- Joins a drone's cruise motor to the plywood firewall at the back of its body.
- Datum: the motor's axis.
- Motor: base 35 across, M3 threads at (±9.5, 0) and (0, ±12.5), screwed from the firewall's side. A 9 mm bearing and the shaft's end lie open in the middle of the base.
- Firewall: M3 nuts on a 34 mm square, with the screws put in from the motor's side. Openings 7.4 wide take the heads of the motor's screws, which are 7 across with their washers.
- The well around the motor is 58 across.
- Loads: 20 N of thrust towards the firewall, 0.4 N m of torque, and 160 g of motor and propeller at 4 g.
- The motor runs warm.
- 20 a year.

The motor's own threads are covered once it sits on the firewall, so it needs a carrier with a second set of holes outside its body. The 34 mm square puts these 24 mm from the axis. A 5.5 mm screw head there clears the 35 mm motor by 3.8 mm, and a driver reaches it past the motor.

A 35 mm disc backs the whole base, and four arms, 8 wide, run out to the screws. Their round ends reach 28 mm from the axis, 1 mm inside the well. Thrust presses the disc onto the firewall, so it doesn't bend the arms. What pulls on them is the motor and propeller, with 6.3 N at 4 g. Even 20 N away from the firewall would put only 5 N on each arm, 6.5 mm beyond the disc: 33 N mm on a 3 mm thick section, or 3 MPa. Strength is no issue. The plate is aluminium because it stays flat under a warm motor and spreads its heat.

A 9 mm hole clears the shaft's end. The shape is flat, so it is laser-cut and then tumbled to take off the burrs.

The part in build123d (millimetres):

```python
"""Cross mount."""

import math
from build123d import *

M3_CLEAR = 3.4
MOTOR_D = 35
MOTOR_HOLES = [(9.5, 0), (-9.5, 0), (0, 12.5), (0, -12.5)]  # the standard 19 x 25 M3 pattern
BEARING_D = 9
CROSS_T, CROSS_PITCH, CROSS_ARM = 3, 34, 8


def square(pitch_x, pitch_y):
    return [(i * pitch_x / 2, j * pitch_y / 2) for j in (1, -1) for i in (1, -1)]


with BuildPart() as cross:
    with BuildSketch():
        Circle(MOTOR_D / 2)
        for angle in (45, -45):
            SlotCenterToCenter(CROSS_PITCH * math.sqrt(2), CROSS_ARM, rotation=angle)
        Circle(BEARING_D / 2, mode=Mode.SUBTRACT)
        with Locations(*MOTOR_HOLES, *square(CROSS_PITCH, CROSS_PITCH)):
            Circle(M3_CLEAR / 2, mode=Mode.SUBTRACT)
    extrude(amount=CROSS_T)

result = cross.part
```
